Three posts hold the end plate of a spring-applied brake at a set distance from its body. They also keep the sliding armature from turning.

- Datum: the body's face. The end plate's inner face stands 9.2 away, with a 0.3 shim between post and plate.
- An M4 screw passes through plate, shim and post into the body.
- The post's centre is 49.5 from the shaft axis. A disc of radius 44.5 spins inside it, and the body ends at radius 54.
- The armature, 4 thick, slides along the post; its notch will be cut to suit. Side load is 67 N a post.
- The air gap is only 0.2, so length errors matter most.
- 60,000 a year.

What counts here is length: 9.2 - 0.3 = 8.9 mm. Any error goes straight into a 0.2 mm air gap, so the spacer is drilled and parted from bar and then ground to length. The shim takes up what the other pieces add.

The outside is 7 mm. It runs 1.5 mm clear of the disc and stays 1 mm inside the body's edge. On the armature's 4 mm thickness the side load gives 67 / (7 x 4) = 2.4 MPa, so plain 11SMnPb30 is hard enough, and it cuts fast.

The bore is 4.1, close round the M4 screw, so the spacer can't wander sideways when the armature pushes. The remaining wall of 1.45 mm gives the screw 25 mm² to clamp on.

The model, in FreeCAD:

```python
"""Brake spacer, about its own axis. It stands with the shim's end at z = 0, so the body's face is at z = 8.9.

BRAKE_FACE and the names in _Z are heights along the shaft from the motor's mounting face; they only give the length.
"""

import FreeCAD as App
import Part
from FreeCAD import Vector

BRAKE_FACE = 141
BRAKE_GAP = 0.2
ARMATURE_T = 4
COUNTER_T = 3
CARRIER_T = 2
LINING_T = 1.5
POST_D = 7
POST_BORE = 4.1
SHIM = (4, 8, 0.3)
ARMATURE_Z = BRAKE_FACE - BRAKE_GAP - ARMATURE_T
CARRIER_Z = ARMATURE_Z - LINING_T - CARRIER_T
COUNTER_Z = CARRIER_Z - LINING_T - COUNTER_T
POST_L = BRAKE_FACE - COUNTER_Z - COUNTER_T - SHIM[2]

spacer = Part.makeCylinder(POST_D / 2, POST_L).cut(Part.makeCylinder(POST_BORE / 2, POST_L))

result = spacer
Part.show(result)
```
